The body of a pluggable 10G optical module carries all its other pieces and slides into a cage, 47.5 mm deep from the stop; the module's shell is 13.55 × 8.55 mm in section. Measuring x back from that stop and depth from the belly face, it forms two LC ports 6.25 mm apart at depth 4.15 (catches at x −7.4, stubs 9.9 behind), and holds a 10 × 5 × 5.3 mm laser box from x 7 and an 11.5 × 1.0 mm board whose belly face is 2.25 deep, with 0.9 mm high hot chips beneath it at x 25. The optics have 2.9 mm barrels; a retainer laid over them brings the upper half of a shield wall at x 5.6, with ears 12.5 mm across that reach down to depth 1.5, and a contact gasket fills the 0.5 mm behind that wall. A 0.2 mm cover wraps the trunk and a 0.05 mm contact collar the neck; the belly is open 11.9 wide behind x 37.1. A latch with 1.6 mm knuckles pivots at x −1.6, depth 0.25, and passes on 90 N, while a release lever turns at x −6.75, depth 2.95. We need 100,000 a year, with cases reaching 70 °C.

So many seats in one small piece call for a casting. Zinc fills thin walls, conducts the heat and plates well; at this volume a die with three slides pays. The front slide forms the ports, with only 0.25° of draft so that they narrow no further than 4.66 mm. The side slides form cheeks, lever pins and horn seats.

The 11.7 mm trough takes the board and leaves 0.73 mm walls beside it, or 0.63 at the seats of the cover's panels. A pedestal rises 2.65 mm to within 0.8 mm of the chips, which keeps their thermal pad thin. Half a shield wall stands at x 5.6, and a rear wall stops 0.1 mm under the board.

Ledges, a tapped M1.6 boss and two 1.2 mm key posts locate the board. Each horn has about 0.8 mm of zinc behind its knuckle: 45 N bends it to roughly 55 MPa. The bores behind the ports are 0.6 mm taller than wide, so the optics can be swung in.

CAD program (CadQuery, mm):

```python
"""Body, belly up: x runs back from the cage's stop, and the belly face lies at z = 9.25, so depth is 9.25 - z."""

from math import asin, degrees, radians, tan
import cadquery as cq

LENGTH, WIDTH, HEIGHT, TOP = 47.5, 13.55, 8.55, 0.7
BELLY, MIDDLE = TOP + HEIGHT, TOP + HEIGHT / 2
BAY_X, BAY_W = LENGTH - 10.4, 11.9
POST_W = 2.65
TAIL_X, TAIL_CHAMFER, TAIL_RISE = 40.1, 3.5, 1.5
PLAY, DRAFT = 0.1, 1
NOSE_X, NOSE_END, NOSE_W, CHEEK_W, CHIN = -9.1, -0.5, 13.7, 12.3, 0.9
DECK, HORN_TOP, HORN_GAP = 8.1, 10.55, 6.6
NOTCH_X, NOTCH_W, NOTCH_Z, KEEL_Z = -2.7, POST_W + 0.25, 7, 5.9  # room for the latch's arm and keel, ahead of the shield wall
LC_PITCH, LC_PORT, LC_DRAFT, LC_Z, CATCH_X = 6.25, 4.75, 0.25, 5.1, -7.4  # the port narrows to 4.66, within the standard's limits
EAR_W, EAR_Z, LEVER_W, WINDOW_L = 4.4, 1.75, 2.5, 2.8
PORT_END = CATCH_X + 8.7
PORTS = -LC_PITCH / 2, LC_PITCH / 2
FLOOR, TROUGH_W, TROUGH_X = 1.65, 11.7, PORT_END + 0.8
WALL_X, WALL_T, LEAD_IN = 5.6, 0.9, 0.12  # the shield wall behind the latch: its lower half is the body's, its upper half the retainer's
WALL_END = WALL_X + WALL_T
REAR_X, LANE_SLOT, LANE_Y = 36, (1.6, 0.5), 2.6  # the rear wall, and its slots under the two data lanes
KEY_X = 34.5
KEY_D = 1.2
LEDGES, LEDGE_L, LEDGE_W = (20.8, KEY_X), 3.2, 0.8
BOSS_X, BOSS_D, SCREW_D, TAP_D, TAP_DEPTH, DRILL_DEPTH = KEY_X, 3.2, 1.6, 1.25, 3.55, 4.1
BORE_RISE = 0.6
COVER_T = 0.2
COVER_R = 0.3
BELLY_END = 35.6
FLANGE_Y = 5.2
PANEL_X = 21.1
PANEL_L = 27
PANEL_H = 5.4
PANEL_DEPTH = 0.1
COLLAR_T = 0.05
COLLAR_R = 0.4
BAND_END = 5.5
GROOVE = 0.25  # in the neck, for the fingers' tips to sink into
NECK_W, NECK_H = (size - 2 * (COVER_T + COLLAR_T) for size in (WIDTH, HEIGHT))
PIN_X, PIN_Z, PIN_D = -6.75, 6.3, 1.5
BAIL_T = 0.5
BAIL_W = 13.8
CAM_LOW = 1.4
BAR_END = 2.4
BAIL_ARM = [(CAM_LOW, -3.2, 6), (BAR_END, BAIL_T - PIN_Z, 0)]
PIP_R, PIP_D, PIP_H, CLICK, RAMP, RIDGE_TOP = 2, 0.6, 0.2, 0.12, 25, (0.1, 1)
RIDGE_H = (BAIL_W - CHEEK_W) / 2 - BAIL_T - PIP_H + CLICK
RIDGE_ANGLE = degrees(asin(((PIP_D + RIDGE_TOP[0]) / 2 + CLICK / tan(radians(RAMP))) / PIP_R))
PIVOT_X = -1.6
PIVOT_Z = 9
KNUCKLE_R = 0.8
SEAT_X = PIVOT_X - 0.08  # the knuckles lie at the back of their seats
KEEL_W = 1.3
BARREL_D = 2.9
BORE_D = BARREL_D + PLAY
TOSA_H = 5.3
LID_Z = LC_Z + TOSA_H / 2
BOARD_T = 1
BOARD_W = 11.5
BOARD_Z = BELLY - 2.25 - BOARD_T
CHIP_X, CHIP_H, DRIVER_Y, DRIVER_W, DAC_Y, DAC_W = 25, 0.9, -LANE_Y, 4, 2.2, 3  # the two hot chips lie on one pad
PAD_FITTED = 0.8
PAD_R = 0.5
DRIVER_PAD = (DRIVER_W, DAC_Y - DRIVER_Y + (DRIVER_W + DAC_W) / 2)
PEDESTAL_Y, PEDESTAL_Z = DRIVER_Y + (DRIVER_PAD[1] - DRIVER_W) / 2, BOARD_Z - CHIP_H - PAD_FITTED


def rounded(prism, corners):
    """Rounds the edges of a prism along Y at corners (x, z, radius)."""
    for x, z, radius in corners:
        if radius:
            prism = prism.edges(cq.selectors.NearestToPointSelector((x, 0, z))).fillet(radius)
    return prism


def outline(corners, width):
    """A prism from corners (x, z, radius), centred across the body."""
    prism = (
        cq.Workplane("XZ", origin=(0, width / 2, 0))
        .polyline([corner[:2] for corner in corners])
        .close()
        .extrude(width)
    )
    return rounded(prism, corners)


def block(x0, x1, width, z0, z1, y=0):
    return cq.Workplane(origin=((x0 + x1) / 2, y, (z0 + z1) / 2)).box(x1 - x0, width, z1 - z0)


def drafted(plane, origin, size, radius, length, taper):
    """A rounded rectangle centred on origin, drawn out by length and narrowing by taper."""
    shrink = abs(length) * tan(radians(taper))
    start = cq.Sketch().rect(*size).vertices().fillet(radius)
    end = cq.Sketch().rect(size[0] - 2 * shrink, size[1] - 2 * shrink).vertices().fillet(radius - shrink)
    return (
        cq.Workplane(plane, origin=origin)
        .placeSketch(start, end.moved(cq.Location(cq.Vector(0, 0, length))))
        .loft(ruled=True)
    )


def post(x, y, diameter, top, taper):
    """A round post on the floor, narrowing to its diameter at the top."""
    height = top - FLOOR
    return cq.Solid.makeCone(diameter / 2 + height * tan(radians(taper)), diameter / 2, height, cq.Vector(x, y, FLOOR))


def saddles(x0, x1):
    """The seats of both receptacles."""
    return (
        cq.Workplane("YZ", origin=(x0, 0, 0))
        .pushPoints([(y, LC_Z) for y in PORTS])
        .circle(BORE_D / 2)
        .extrude(x1 - x0)
    )


def lc_ports():
    """The room of both ports: square frame, ear and lever channels, and the receptacle's bore."""
    room = cq.Workplane()
    for y in PORTS:
        frame = drafted("YZ", (NOSE_X, y, LC_Z), (LC_PORT, LC_PORT), 0.2, PORT_END - NOSE_X, LC_DRAFT)
        lever_h = LC_Z - EAR_Z
        lever = drafted("YZ", (CATCH_X + WINDOW_L, y, EAR_Z + PLAY + lever_h / 2), (LEVER_W, lever_h), 0.2,
                        PORT_END - CATCH_X - WINDOW_L, DRAFT / 2)
        ears = block(NOSE_X, CATCH_X + WINDOW_L, EAR_W, EAR_Z, LC_Z, y)
        bore = (
            cq.Workplane("YZ", origin=(PORT_END, y, LC_Z + BORE_RISE / 2))
            .slot2D(BORE_RISE + BORE_D, BORE_D, 90)
            .extrude(TROUGH_X - PORT_END + 0.05)
        )
        room = room.union(frame).union(lever).union(ears).union(bore)
    return room


tapped = True

core_w, core_h, rim = WIDTH - 2 * COVER_T, HEIGHT - 2 * COVER_T, BELLY - COVER_T
knee = LENGTH - TAIL_CHAMFER

# Groove and neck under the collar, trunk under the cover, and the tail
body = cq.Workplane()
for x0, x1, w, h, r in ((NOSE_END, PORT_END, NECK_W - 2 * GROOVE, NECK_H - 2 * GROOVE, COLLAR_R), (PORT_END, BAND_END + PLAY, NECK_W, NECK_H, COLLAR_R),
                        (BAND_END + PLAY, TAIL_X, core_w, core_h, COVER_R), (TAIL_X, LENGTH, WIDTH, HEIGHT, COVER_R)):
    body = body.union(block(x0, x1, w, MIDDLE - h / 2, MIDDLE + h / 2).edges("|X").fillet(r))
body = body.union(block(BAND_END + PLAY, TAIL_X, 2 * (FLANGE_Y - PLAY), TOP, FLOOR))
envelope = outline([(NOSE_X, 0, 0), (NOSE_X, BELLY, 0), (knee, BELLY, 1), (LENGTH, BELLY - TAIL_RISE, 0.4), (LENGTH, TOP + TAIL_RISE, 0.4), (knee, TOP, 1)], 2 * WIDTH)
body = body.intersect(envelope.union(block(-TAIL_X, TAIL_X, 2 * WIDTH, -BELLY, BELLY)))
for side in (-1, 1):  # seats of the cover's panels
    body = body.cut(block(PANEL_X - PANEL_L / 2 - 0.2, PANEL_X + PANEL_L / 2 + 0.2, 2 * PANEL_DEPTH, MIDDLE - PANEL_H / 2 - 0.2, BELLY, side * core_w / 2))

# Trough, connector bay, and the ramp in its floor
trough_l = BAY_X + 2 - TROUGH_X
trough = drafted("XY", (TROUGH_X + trough_l / 2, 0, rim), (trough_l, TROUGH_W), 0.4, FLOOR - rim, DRAFT / 2)
body = body.cut(trough.faces("<Z").edges().fillet(0.3))
bay_l = LENGTH + 2 - BAY_X
bay = drafted("XY", (BAY_X + bay_l / 2, 0, BELLY), (bay_l, BAY_W + PLAY), 0.4, FLOOR - BELLY, DRAFT / 2)
ramp = outline([(BAY_X, FLOOR, 0), (knee - 1, FLOOR, 1), (LENGTH - 0.6, 3.3, 1), (LENGTH, 3.3, 0), (LENGTH, BELLY, 0), (BAY_X, BELLY, 0)], 2 * WIDTH)
body = body.cut(bay.intersect(ramp))
body = body.cut(block(BELLY_END, TAIL_X, WIDTH, BOARD_Z, BELLY))
body = body.cut(block(WALL_X - PLAY / 2, WALL_END + PLAY / 2, WIDTH, LID_Z - PLAY, BELLY))

# Pedestal for the chips' pad
body = body.union(drafted("XY", (CHIP_X, PEDESTAL_Y, PEDESTAL_Z), DRIVER_PAD, PAD_R, FLOOR - PEDESTAL_Z, -3 * DRAFT))
reach_x, reach_y = (size / 2 + 0.5 for size in DRIVER_PAD)
body = body.edges(
    cq.selectors.BoxSelector(
        (CHIP_X - reach_x, PEDESTAL_Y - reach_y, FLOOR - 0.1),
        (CHIP_X + reach_x, PEDESTAL_Y + reach_y, FLOOR + 0.1),
        boundingbox=True,
    )
).fillet(0.3)

# Shield wall with its saddles and a lead-in for the gasket, and rear wall with its slots
for x0, x1, top in ((WALL_X, WALL_END, LC_Z), (REAR_X, REAR_X + WALL_T, BOARD_Z - PLAY)):
    lean = (top - FLOOR) * tan(radians(DRAFT))
    wall = outline([(x0 - 0.5, FLOOR - PLAY, 0), (x1 + 0.5, FLOOR - PLAY, 0), (x1 + 0.5, FLOOR, 0), (x1 + lean, FLOOR, 0.3), (x1, top - 3 * LEAD_IN, 0),
                    (x1 - LEAD_IN, top, 0), (x0, top, 0), (x0 - lean, FLOOR, 0.3), (x0 - 0.5, FLOOR, 0)], BAY_W + 2 * PLAY)
    body = body.union(wall)
body = body.cut(saddles(WALL_X - PLAY, WALL_END + PLAY))
for side in (-1, 1):
    body = body.cut(block(REAR_X - PLAY, BAY_X, LANE_SLOT[0], BOARD_Z - LANE_SLOT[1], BOARD_Z, side * LANE_Y))

# Ledges, boss and posts for the board
for x in LEDGES:
    for side in (-1, 1):
        body = body.union(drafted("XY", (x, side * (TROUGH_W / 2 - 0.2), BOARD_Z), (LEDGE_L, LEDGE_W), 0.3, FLOOR - BOARD_Z, -2 * DRAFT))
body = body.union(post(BOSS_X, 0, BOSS_D, BOARD_Z, 2 * DRAFT))
for side in (-1, 1):
    body = body.union(post(KEY_X, side * BOARD_W / 2, KEY_D, BOARD_Z + BOARD_T, DRAFT))
if tapped:
    for diameter, depth in ((TAP_D, DRILL_DEPTH), (SCREW_D, TAP_DEPTH)):
        body = body.cut(cq.Workplane(origin=(BOSS_X, 0, BOARD_Z)).circle(diameter / 2).extrude(-depth))

# Nose with its two horns
corners = [(NOSE_X, DECK, 0), (NOSE_X, CHIN + 1.1, 0.5), (NOSE_X + 1.1, CHIN, 0.5), (PIN_X + BAR_END + PLAY / 2, CHIN, 0), (PIN_X + BAR_END + PLAY / 2, 0, 0), (NOSE_END, 0, 0.6),
           (NOSE_END, DECK, 0), (0, MIDDLE + NECK_H / 2 - GROOVE, 0), (0, HORN_TOP, 1), (SEAT_X, HORN_TOP, 0.3)]
seat_r = KNUCKLE_R + PLAY
nose = (
    cq.Workplane("XZ", origin=(0, NOSE_W / 2, 0))
    .moveTo(SEAT_X, PIVOT_Z + seat_r)
    .threePointArc((SEAT_X + seat_r, PIVOT_Z), (SEAT_X, DECK))
    .polyline([corner[:2] for corner in corners], includeCurrent=True)
    .close()
    .extrude(NOSE_W)
)
body = body.union(rounded(nose, corners))
body = body.cut(block(NOTCH_X, TROUGH_X + 0.5, HORN_GAP, DECK, HORN_TOP))
body = body.cut(block(NOTCH_X, TROUGH_X + 0.5, NOTCH_W, NOTCH_Z, DECK))
body = body.cut(outline([(NOTCH_X, NOTCH_Z, 0), (SEAT_X, NOTCH_Z - 0.2, 0), (TROUGH_X + PLAY, KEEL_Z, 0), (TROUGH_X + PLAY, NOTCH_Z, 0)], KEEL_W + 4 * PLAY))

# Cheeks, whose shoulders stop the bail, its pins, and the detent's ridges
shoulder = outline([(-3, -PIN_Z, 0), (-3, 2, 0), (CAM_LOW, 2, 0), *BAIL_ARM, (BAR_END, -PIN_Z, 0)], 1)
pin_l = (NOSE_W - CHEEK_W) / 2
spread = 2 * RIDGE_H / tan(radians(RAMP))
for side in (-1, 1):
    cheek_y = side * CHEEK_W / 2
    body = body.cut(shoulder.translate((PIN_X + PLAY / 2, cheek_y + side / 2, PIN_Z)))
    pin = cq.Solid.makeCone(PIN_D / 2, PIN_D / 2 - pin_l * tan(radians(2 * DRAFT)), pin_l,
                            cq.Vector(PIN_X, cheek_y, PIN_Z), cq.Vector(0, side, 0))
    ridge = (
        cq.Workplane("XZ", origin=(0, cheek_y, -PIP_R))
        .rect(RIDGE_TOP[0] + spread, RIDGE_TOP[1] + spread)
        .workplane(offset=-side * RIDGE_H)
        .rect(*RIDGE_TOP)
        .loft(ruled=True)
        .rotate((0, 0, 0), (0, 1, 0), RIDGE_ANGLE)
        .translate((PIN_X, 0, PIN_Z))
    )
    body = body.union(pin).union(ridge)
body = body.cut(lc_ports())
for y in PORTS:  # windows, whose front edges are the plugs' catches
    body = body.cut(block(CATCH_X, CATCH_X + WINDOW_L, EAR_W, 0, EAR_Z, y))
    body = body.cut(block(NOSE_X, CATCH_X, LEVER_W, 0, EAR_Z, y))

result = body
```
